One half of a pool cleaner's body, on the +x side. Datum: the foot's centre on the floor, y forward, z up, in mm. The flow axis rises at 45° from (y 0, z 22).

- Hold a 56 valve chamber up to 181 along the axis and a 40 pipe from 231; a 69 bell joins them. A nut starts at 382.
- Take 30 N from the chamber's 14 mm peg, 160 along the axis, ending at x = 40.
- Stop the pipe turning by its key at 290: 3 wide, 14 long, 5 high.
- Hold half of a 25 x 20 steel slug at (148, 100), and a float near (60, 235).
- Meet the other half at x = 0. Its edge stops 0.4 short, and its rebate starts 1.05 inside the skin and ends at x = -2.3. Its 3.5 x 13 screws sit at (93,178), (-34,69), (-48,171), (189,274), (263,152), (178,91), (272,221).
- Clear the foot's top at z 26, and stop the soft disc below from folding up.
- Give a handhold; flood and drain; stand sun.
- 30,000 a year.

Sun and a complex shape at this volume point to injection-moulded ASA, with 2.5 mm walls. Everything inside draws along x, so one core forms it.

A 186 mm dome stands over the disc and limits its fold. From it a trunk follows the flow axis, with a bow handle behind and a keel in front. The dome's open underside floods and drains the body, and a slot at the neck lets the air out.

Ribs 1.3 mm thick at their edge form saddles round the chamber and pipe; the upper one is notched for the key. Draft thickens the deepest to 2.3 mm where they meet the 2.5 mm wall, so sink marks may show outside. The peg and the slug sit in rings with 0.3 mm of play, and six small crush ribs in each take that up as the screws close. Two end walls hold the float.

A tongue, 1 mm thick and 2 mm high, enters the rebate with 0.15 mm to spare. Seven bosses take the screws in 2.8 mm pilot holes. The three tall ones are cored out from outside, which avoids thick plastic.

CAD program (CadQuery, mm):

```python
"""Right shell. The half with the bosses and the tongue. It is drawn at -x and mirrored to its place at +x in the last step."""

import math
import cadquery as cq

LEAN, MOUTH_Z = 45, 22
FLOW = cq.Plane((0, 0, MOUTH_Z), (1, 0, 0), (0, math.cos(math.radians(LEAN)), math.sin(math.radians(LEAN))))
PLAY = 0.3
PRESS = 0.03
DRAFT = 0.6
WALL, SEAM, SEAM_DRAFT = 2.5, 0.4, 1.5
TUBE = [  # station, tilt of the section from level, half width, reach back toward -y (tube() calls it front), reach forward toward +y (its rear)
    (25, 0, 60, 92, 64), (65, 9, 55.5, 102, 60), (105, 18, 53, 98, 56.5), (145, 25, 51.5, 84, 54), (185, 31, 50.5, 69, 51.5),
    (225, 36, 48.5, 56.5, 48.5), (265, 40, 45.5, 47.5, 44.5), (305, 43, 41, 41, 39.5), (345, 44.5, 35.5, 35.5, 34.5), (385, 45, 29.5, 29.5, 29.5)]
HANDLE = [  # y and z of its back, tilt of the section from level, half width, depth
    (-84, 40, -6, 32, 70), (-90, 79, -2, 35, 71), (-91, 117, 5, 36, 70), (-85, 151, 18, 35, 63), (-71, 180, 34, 32.5, 56),
    (-49, 204, 48, 29, 51), (-20, 224, 58, 25.5, 48), (15, 241, 65, 22, 46), (54, 256, 69, 18.5, 43), (94, 269, 70, 15.5, 39),
    (134, 280, 67, 13.5, 37), (174, 290, 60, 12.5, 42), (214, 299, 50, 12, 36)]
DOME_R, DOME_RIM_Z, DOME_TOP_Z, DOME_EDGE = 93, 37, 72, 7
DOME_OPEN_R, DOME_FLOOR_Z = 56, 26.4  # open underneath, so that the shell floods and drains
FIN = [((95, 74), 10), ((250, 79), 28), ((301, 200), 150), ((277, 270), 6), ((240, 250), 10), ((95, 110), 10)]  # corner (y, z), its radius
FIN_HALF, FIN_EDGE, FIN_DRAFT = 14, 5, 2
DOME_BLEND, HANDLE_FOOT_BLEND, HANDLE_NOSE_BLEND, FIN_BLEND, NOSE_EDGE = 6, 5, 3, 4, 3
NECK_AT, NECK_EDGE = 381, 4
VENT_AT, VENT_RISE, VENT_L, VENT_W = 366, 13, 17, 6.5  # lets the air out at the top as the shell floods
LABEL_AT, LABEL_RISE, LABEL_L, LABEL_W, LABEL_CORNER, LABEL_H = 284, 6, 56, 16, 2, 0.5
TONGUE_INSET = 1.2
TONGUE_H = 2
TONGUE_T = 1
DEEP_SCREWS = [(93, 178), (-34, 69), (-48, 171)]  # (y, z): tube, root of the tube, handle
SHALLOW_SCREWS = [(189, 274), (263, 152)]  # handle's upper end, fin
SHALLOW_SCREWS += [(178, 91), (272, 221)]  # both ends of the fin
SCREWS = DEEP_SCREWS + SHALLOW_SCREWS
WELL_D = 8.2
WELL_WALL = 1.6
BOSS_D, PILOT_D, PILOT_DEPTH = 7.4, 2.8, 11
RIB_T, RIB_SETBACK, REACH = 1.3, 2.5, 64
SADDLES = [(95, -60, 96), (160, -62.5, 80), (290, -44, 44)]  # station, lower and upper end
POCKET_RIBS, POCKET_RIB_D, POCKET_RIB_DRAFT = 6, 0.7, 2.5  # crush ribs in the shells' rings: just clear at the mouth, they bite 0.25 further in
FLOAT_ROWS = (7, 9)
BALLAST_AT, BALLAST_DROP = SADDLES[1][0], 49  # in the middle saddle, so far under the flow axis
CHAMBER_R = 28
CHAMBER_TOP_AT = 205
TRUNNION_AT = SADDLES[1][0]
TRUNNION_D = 14
TRUNNION_X = 40
TRUNNION_GRIP = 10
OUTER_R = 20
PIPE_KEY_T = 3
PIPE_KEY_H = 5
BALLAST_D, BALLAST_T = 25, 20
_, BALLAST_Y, BALLAST_Z = FLOW.toWorldCoords((0, BALLAST_DROP, BALLAST_AT)).toTuple()


def slope(degrees):
    return math.tan(math.radians(degrees))


def shifted(plane, distance):
    """The plane, moved along its normal."""
    return cq.Plane(plane.toWorldCoords((0, 0, distance)), plane.xDir, plane.zDir)


def station(at):
    """The place on the flow axis, z along it."""
    return shifted(FLOW, at)


def on_axis(at):
    """(y, z) of a station."""
    point = station(at).origin
    return point.y, point.z


def across(y, z, tilt):
    """A section plane through (y, z), tilted from level toward +y."""
    return cq.Plane((0, y, z), (1, 0, 0), (0, math.sin(math.radians(tilt)), math.cos(math.radians(tilt))))


def section(plane, poles):
    """A uniform cubic B-spline with these poles, drawn through its knots and closed by a line."""
    spans = len(poles) - 3
    knots = [0] * 3 + list(range(spans + 1)) + [spans] * 3
    points = []
    for k in range(3, spans + 4):
        a, b, c = poles[k - 3:k]
        low = a + (b - a) * ((knots[k] - knots[k - 2]) / (knots[k + 1] - knots[k - 2]))
        high = b + (c - b) * ((knots[k] - knots[k - 1]) / (knots[k + 2] - knots[k - 1]))
        points.append(low + (high - low) * ((knots[k] - knots[k - 1]) / (knots[k + 1] - knots[k - 1])))
    ends = [(poles[1] - poles[0]) * 3, (poles[-1] - poles[-2]) * 3]
    parameters = [float(i) for i in range(spans + 1)]
    return cq.Workplane(plane).spline(points, tangents=ends, parameters=parameters, scale=False).close().val()


def lofted(sections, wall):
    """A half body through (plane, spline poles) sections, drawn in by an even wall."""
    net = [[plane.toWorldCoords(pole) for pole in poles] for plane, poles in sections]
    wires = []
    for i, (plane, _) in enumerate(sections):
        row, before, after, poles = net[i], net[max(i - 1, 0)], net[min(i + 1, len(net) - 1)], []
        for j, pole in enumerate(row):
            around = row[j + 1] - row[j - 1] if 0 < j < len(row) - 1 else cq.Vector(1 if j else -1, 0, 0)
            normal = plane.toLocalCoords(plane.origin + around.cross(after[j] - before[j]).normalized())
            outward = cq.Vector(normal.x, normal.y, 0)
            moved = plane.toLocalCoords(pole) - outward * (wall / outward.Length ** 2)
            poles.append(cq.Vector(moved.x, moved.y, 0))
        wires.append(section(plane, poles))
    return cq.Workplane(obj=cq.Solid.makeLoft(wires))


def end_rim(body):
    """The curved edge of a half body's upper end."""
    return body.faces(">Y").edges().filter(lambda edge: edge.positionAt(0.5).x < -1)


def tube(wall):
    """The slanted trunk: egg-shaped and deep at the dome, round at the neck."""
    sections = []
    for at, tilt, half, front, rear in TUBE:
        lean = 0.26 * half * slope(SEAM_DRAFT)
        egg = [(0, rear), (-0.26 * half, rear - lean), (-0.78 * half, 0.78 * rear), (-1.11 * half, 0),
               (-0.78 * half, -0.78 * front), (-0.26 * half, lean - front), (0, -front)]
        sections.append((across(*on_axis(at), tilt), egg))
    beyond = cq.Workplane(station(NECK_AT - wall)).transformed(rotate=(0, -1, 0)).rect(200, 200).extrude(50)
    return end_rim(lofted(sections, wall).cut(beyond)).fillet(NECK_EDGE - wall)


def handle(wall):
    """The bow over the trunk's back: a crown, a shoulder line and flat flanks."""
    sections = []
    for y, z, tilt, half, depth in HANDLE:
        crown, belly, waist, lean = 0.68 * half - 2.5, 0.3 * half + 4, 0.97 * half, 0.3 * half * slope(SEAM_DRAFT)
        bow = [(0, depth), (-0.3 * waist, depth - lean), (-0.8 * waist, depth - belly / 4), (-waist, depth - belly),
               (-(half + waist) / 2, (crown + depth - belly) / 2), (-half, crown + 2.5), (-half, crown), (1.4 - half, crown - 2.2),
               (-0.7 * half, crown / 3), (-half / 4, lean), (0, 0)]
        sections.append((across(y, z, tilt), bow))
    end = shifted(across(*HANDLE[-1][:3]), -1 - wall)
    beyond = cq.Workplane(end).transformed(rotate=(0, -2, 0)).rect(200, 200).extrude(50)
    return end_rim(lofted(sections, wall).cut(beyond)).fillet(NOSE_EDGE - wall / 2)


def dome(wall):
    """The round base, which keeps the disc from folding up."""
    rim, top, floor = DOME_R - wall, DOME_TOP_Z - wall, DOME_FLOOR_Z + wall

    def edge(degrees):
        angle = math.radians(degrees)
        return DOME_R - DOME_EDGE + (DOME_EDGE - wall) * math.cos(angle), DOME_RIM_Z + (DOME_EDGE - wall) * math.sin(angle)

    return (
        cq.Workplane("YZ")
        .bezier([(rim, DOME_RIM_Z), (rim, 50 - wall / 2), (64 - wall / 2, top - 1), (30, top), (0, top)])
        .lineTo(0, floor)
        .lineTo(DOME_OPEN_R - 2, floor)
        .lineTo(*edge(-83))
        .threePointArc(edge(-41.5), (rim, DOME_RIM_Z))
        .close()
        .revolve(180, (0, 0, 0), (0, 1, 0))
    )


def fin_outline(inset, x):
    """The fin's outline with its round corners, drawn in by an inset, in the plane at x."""
    corners = [cq.Vector(y, z, 0) for (y, z), _ in FIN]
    outline = cq.Workplane("YZ", origin=(x, 0, 0))
    for i, (_, radius) in enumerate(FIN):
        corner, up = corners[i], cq.Vector(0, 0, 1)
        n1 = (corner - corners[i - 1]).cross(up).normalized()
        n2 = (corners[(i + 1) % len(corners)] - corner).cross(up).normalized()
        center = corner - (n1 + n2) * (radius / (1 + n1.dot(n2)))
        start, middle, end = (center + n * (radius - inset) for n in (n1, (n1 + n2).normalized(), n2))
        outline = outline.lineTo(start.x, start.y) if i else outline.moveTo(start.x, start.y)
        outline = outline.threePointArc((middle.x, middle.y), (end.x, end.y))
    return outline.close().val()


def fin(wall):
    """The keel under the slant; the ballast lies at its root."""
    depth = FIN_HALF - wall
    body = cq.Solid.makeLoft([fin_outline(wall, 0), fin_outline(wall + depth * slope(FIN_DRAFT), -depth)], True)
    return cq.Workplane(obj=body).faces("<X").edges().fillet(FIN_EDGE - wall)


def name_plate():
    """A low pad that follows the trunk's flank."""
    return (
        cq.Workplane(cq.Plane(FLOW.toWorldCoords((-OUTER_R, -LABEL_RISE, LABEL_AT)), FLOW.zDir, (-1, 0, 0)))
        .rect(LABEL_L, LABEL_W)
        .extrude(2 * OUTER_R)
        .edges("|X")
        .fillet(LABEL_CORNER)
        .intersect(tube(0).translate((-LABEL_H, 0, 0)))
    )


def creases(joined, one, other):
    """The edges along which two joined bodies meet, but for those that lie in the parting plane."""
    def meets(edge):
        middle = edge.positionAt(0.5)
        if middle.x >= -0.01:
            return False
        point = cq.Vertex.makeVertex(*middle.toTuple())
        return all(point.distance(body.val()) < 0.01 for body in (one, other))

    return joined.edges().filter(meets)


def skin(wall=0):
    trunk, base, bow, keel = tube(wall), dome(wall), handle(wall), fin(wall)
    body = creases(trunk.union(base), trunk, base).fillet(DOME_BLEND + wall)
    half = body.union(bow)
    half = creases(half, body, bow).filter(lambda edge: edge.positionAt(0.5).y > 0).fillet(HANDLE_NOSE_BLEND + wall)
    half = creases(half, body, bow).filter(lambda edge: edge.positionAt(0.5).y < 0).fillet(HANDLE_FOOT_BLEND + wall)
    half = creases(half.union(keel), half, keel).fillet(FIN_BLEND + wall)
    if not wall:
        half = half.union(name_plate())
    return half


def seam_outline(body, inset):
    """The body's outline in the parting plane, with its hand opening, so far inside the skin."""
    parting, rims = body.faces(">X").val(), []
    for wire in (parting.outerWire(), *parting.innerWires()):
        edges = list(wire)
        courses = []  # points along each edge, with the heading there
        for edge, after in zip(edges, edges[1:] + edges[:1]):
            start_gap, end_gap = (min((edge.positionAt(a) - after.positionAt(b)).Length for b in (0, 1)) for a in (0, 1))
            ahead = end_gap < start_gap
            steps = 4 + round(edge.Length() / 8)
            places = [k / steps if ahead else 1 - k / steps for k in range(steps)]
            courses.append([(edge.positionAt(at), edge.tangentAt(at) * (1 if ahead else -1)) for at in places])
        side = cq.Vector(1, 0, 0)
        point, heading = courses[0][2]
        if not body.solids().val().isInside(point + heading.cross(side) - cq.Vector(0.1, 0, 0)):
            side = side * -1
        runs = [[point + heading.cross(side) * inset for point, heading in course] for course in courses]
        rims.append(cq.Wire.assembleEdges([cq.Edge.makeSpline([*run, after[0]]) for run, after in zip(runs, runs[1:] + runs[:1])]))
    return cq.Face.makeFromWires(rims[0], rims[1:])


def pegs(places, diameter, start, end, draft=DRAFT):
    """Round pegs across the body at (y, z) places; they widen from x = start to x = end."""
    length = start - end
    return cq.Workplane(obj=cq.Compound.makeCompound([
        cq.Solid.makeCone(diameter / 2, diameter / 2 + length * slope(draft), length, cq.Vector(start, y, z), cq.Vector(-1, 0, 0))
        for y, z in places]))


def rib(plane, low, high):
    """A drafted rib that stands in a section plane, from low to high along the plane's y."""
    origin = plane.toWorldCoords((0, (low + high) / 2)) - cq.Vector(RIB_SETBACK, 0, 0)
    spread = 2 * REACH * slope(DRAFT)
    return (
        cq.Workplane(cq.Plane(origin, plane.yDir, (-1, 0, 0)))
        .rect(high - low, RIB_T)
        .workplane(offset=REACH)
        .rect(high - low + spread, RIB_T + spread)
        .loft(ruled=True)
    )


def pocket(y, z, diameter, start):
    """A ring that stands on the wall, up to x = start; its crush ribs grip a round piece of that diameter as the screws close the shells."""
    radius = diameter / 2 + PLAY + 0.1
    angles = [math.radians(LEAN + 360 / POCKET_RIBS * i) for i in range(POCKET_RIBS)]
    rib_circle = [(y + radius * math.cos(angle), z + radius * math.sin(angle)) for angle in angles]
    return (
        pegs([(y, z)], diameter + 2 * (PLAY + RIB_T), start, -REACH)
        .cut(pegs([(y, z)], diameter + 2 * PLAY, start, -REACH, -DRAFT))
        .union(pegs(rib_circle, POCKET_RIB_D, start, -REACH, POCKET_RIB_DRAFT))
    )


def shell_ribs():
    """Saddles that close on the cartridge, the upper one notched for its keys; end walls for the float; rings for the trunnion and the ballast."""
    ribs = cq.Workplane()
    for at, low, high in SADDLES:
        radius = (CHAMBER_R if at < CHAMBER_TOP_AT else OUTER_R) + (PLAY if at == TRUNNION_AT else -PRESS)
        ribs = ribs.union(rib(station(at), -high, -low)).cut(cq.Workplane(station(at)).circle(radius).extrude(5, both=True))
    ribs = ribs.cut(
        cq.Workplane(station(SADDLES[-1][0])).rect(2 * (OUTER_R + PIPE_KEY_H + PLAY), PIPE_KEY_T + 2 * PLAY).extrude(5, both=True))
    for row, way in zip(FLOAT_ROWS, (-1, 1)):
        ribs = ribs.union(rib(shifted(across(*HANDLE[row][:3]), way * RIB_T / 2), -3, HANDLE[row][4] + 3))
    for place, diameter, start, floor in ((on_axis(TRUNNION_AT), TRUNNION_D, TRUNNION_GRIP - TRUNNION_X, -REACH),
                                          ((BALLAST_Y, BALLAST_Z), BALLAST_D, -RIB_SETBACK, -(BALLAST_T + PLAY) / 2)):
        ribs = ribs.cut(pegs([place], diameter + 2 * PLAY + RIB_T, start + WALL + 1, floor, -DRAFT))  # the saddle is the floor
        ribs = ribs.union(pocket(*place, diameter, start))
    return ribs


def shell_openings():
    """Where the outer pipe leaves the neck and the valve chamber leaves the dome."""
    neck = cq.Workplane(station(NECK_AT - 2 * WALL)).circle(OUTER_R + PLAY).extrude(3 * WALL)
    return neck.union(cq.Workplane("XY", origin=(0, 0, DOME_FLOOR_Z - 1)).circle(DOME_OPEN_R).extrude(2 * WALL))


def vent():
    depth = OUTER_R + 5
    spread = 2 * depth * slope(1.5)
    return (
        cq.Workplane(cq.Plane(FLOW.toWorldCoords((-OUTER_R / 2, -VENT_RISE, VENT_AT)), FLOW.yDir, (-1, 0, 0)))
        .slot2D(VENT_L, VENT_W)
        .workplane(offset=depth)
        .slot2D(VENT_L + spread, VENT_W + spread)
        .loft(ruled=True)
    )


def right_room():
    return (
        skin(WALL)
        .cut(shell_ribs())
        .cut(pegs(SCREWS, BOSS_D, SEAM, -REACH))
        .cut(pegs(DEEP_SCREWS, WELL_D + 2 * WELL_WALL, -PILOT_DEPTH, -REACH))
        .union(shell_openings())
    )


def right_holes():
    return pegs(DEEP_SCREWS, WELL_D, -PILOT_DEPTH - WALL, -REACH).union(vent())  # cores out the tall bosses


def right_lips(body):
    """What stands proud of the parting plane: the tongue and the tips of the bosses."""
    outer, inner = (
        cq.Workplane(obj=cq.Solid.extrudeLinear(seam_outline(body, inset), cq.Vector(TONGUE_H, 0, 0)))
        for inset in (TONGUE_INSET, TONGUE_INSET + TONGUE_T))
    return outer.cut(inner).cut(shell_openings()).union(pegs(SCREWS, BOSS_D, SEAM, 0))


def pilots():
    return pegs(SCREWS, PILOT_D, SEAM, -PILOT_DEPTH, -DRAFT / 2)


body = skin()
shell = body.cut(right_room()).cut(right_holes()).union(right_lips(body)).cut(pilots())

result = shell.mirror("YZ")
```
